Plunger shaft for a coffee press. It takes a palm push of up to 100 N from a plastic knob down to a filter, and lifts the filter again.

Measure down from the top face of a nut fixed near the shaft's foot.
- Nut: its seat is a cone of 15° a side, opening to 4.5 mm at that face. An M4 thread lies from 3.5 to 8 mm down.
- Below it, the filter's stud begins at 8.7 mm: M4, tapped 7 mm and drilled 9.5 mm deep. At least 4 mm must engage, and the shaft must not bottom. Users unscrew this joint by hand, while the nut must stay put.
- The knob's blind hole, 4.4 to 4.6 mm wide and 12 mm deep, ends 166.5 mm above the nut's face. It must neither slip nor turn.
- Between them the shaft slides in a plastic guide made for 4.5 mm, with light spring pads.

Hot coffee, daily washing. 100,000 a year.

Cold-drawn 304 wire resists coffee and needs little more than cutting, end forming and polishing. The guide and the cone set 4.5 mm. As a free-ended column of the full 180 mm it buckles at π² × 193,000 × 20.13 / (4 × 180²) = 296 N, about three times the lean.

The lower 13.5 mm is reduced to 3.5 mm, the right blank for a rolled M4 thread. It reaches 4.8 mm into the stud and leaves 2.2 mm of tapping spare. A 15° cone joins the two diameters; the nut wedges on it and so stays when the filter is unscrewed. The thread stops short of the cone, because rolling needs a run-out.

Both ends have 0.4 mm chamfers to start them in their holes. The top 10 mm takes a diamond knurl, 4.8 mm over its crests, which bites into the knob; it is drawn here as plain rod.

CAD program (CadQuery, mm):

```python
"""Rod. Its foot is at the origin and Z points up; the nut's top face lies at Z = 13.5 mm."""

from math import radians, tan
import cadquery as cq

THREAD = 4
TAPER = 15  # of the cone above the thread, a side: the nut locks on it
ROD_D, ROD_L = 4.5, 180
END_L, RUN_OUT, TIP = 13.5, 2.7, 0.4  # the threaded end
BLANK_D = 3.5  # under the rolled thread, class 6g

run_out, cone = END_L - RUN_OUT, (ROD_D - BLANK_D) / 2 / tan(radians(TAPER))
rod = (
    cq.Workplane("XZ")
    .polyline([(0, 0), (THREAD / 2 - TIP, 0), (THREAD / 2, TIP), (THREAD / 2, run_out), (BLANK_D / 2, run_out + 0.2),
               (BLANK_D / 2, END_L - cone), (ROD_D / 2, END_L), (ROD_D / 2, ROD_L), (0, ROD_L)])
    .close()
    .revolve(360, (0, 0, 0), (0, 1, 0))
    .faces(">Z")
    .edges()
    .chamfer(TIP)
)

result = rod
```
